- Joins a coffee pot's lid to the lug on its chamber, for life.
- Datum: the outer face of one lid ear; the other ear's outer face lies 21 mm away.
- Both ears and the lug between them have 3 mm holes in line.
- The lid swings 93.5° on it at every use. Lid and knob together weigh under 1 N.
- It goes in from one side, after the lid is in place, and must not work out.
- Steam, coffee and washing-up water.
- Nothing limits it outside the ears, but fingers pass there.
- 200,000 a year.

With so small a load, wear, rust and retention decide the pin. It is stainless 304, cold headed from wire, which suits a plain headed shape at this volume, and then passivated.

The shank is 2.9 mm, so it has 0.1 mm of play in the holes and the lid falls shut freely. A head, 4.8 mm across and 1 mm high, stops against the first ear. Its edge is rounded by 0.6 mm for the fingers.

The tail passes the second ear and is flared there to 3.7 mm over a height of 0.7 mm. That is 0.35 mm a side more than the hole, so the pin cannot slide back. No clip or thread is needed.

The model, in OpenSCAD:

```openscad
// Hinge pin.

$fn = 96;

LUG_HOLE = 3;
EAR_SPAN = 21;
EAR_HOLE = LUG_HOLE;
PIN_FLARE_D = 3.7;
PIN_FLARE_H = 0.7;
PIN_D = EAR_HOLE - 0.1;
PIN_HEAD_D = 4.8;
PIN_HEAD_H = 1;
PIN_HEAD_FILLET = 0.6;
PIN_FLARE_FILLET = 0.5;

// Points of a quarter circle about c, counterclockwise from angle start
function quarter_arc(c, r, start, steps = 16) =
    [for (i = [0 : steps])
        let (a = start + 90 * i / steps)
        c + r * [cos(a), sin(a)]];

module pin() {
    tip_z = -EAR_SPAN - PIN_FLARE_H;

    rotate_extrude()
        polygon(concat(
            [[0, tip_z]],
            quarter_arc([PIN_FLARE_D / 2 - PIN_FLARE_FILLET, tip_z + PIN_FLARE_FILLET],
                        PIN_FLARE_FILLET, -90),
            [
                [PIN_FLARE_D / 2, -EAR_SPAN],
                [PIN_D / 2, -EAR_SPAN],
                [PIN_D / 2, 0],
                [PIN_HEAD_D / 2, 0]
            ],
            quarter_arc([PIN_HEAD_D / 2 - PIN_HEAD_FILLET, PIN_HEAD_H - PIN_HEAD_FILLET],
                        PIN_HEAD_FILLET, 0),
            [[0, PIN_HEAD_H]]
        ));
}

pin();
```
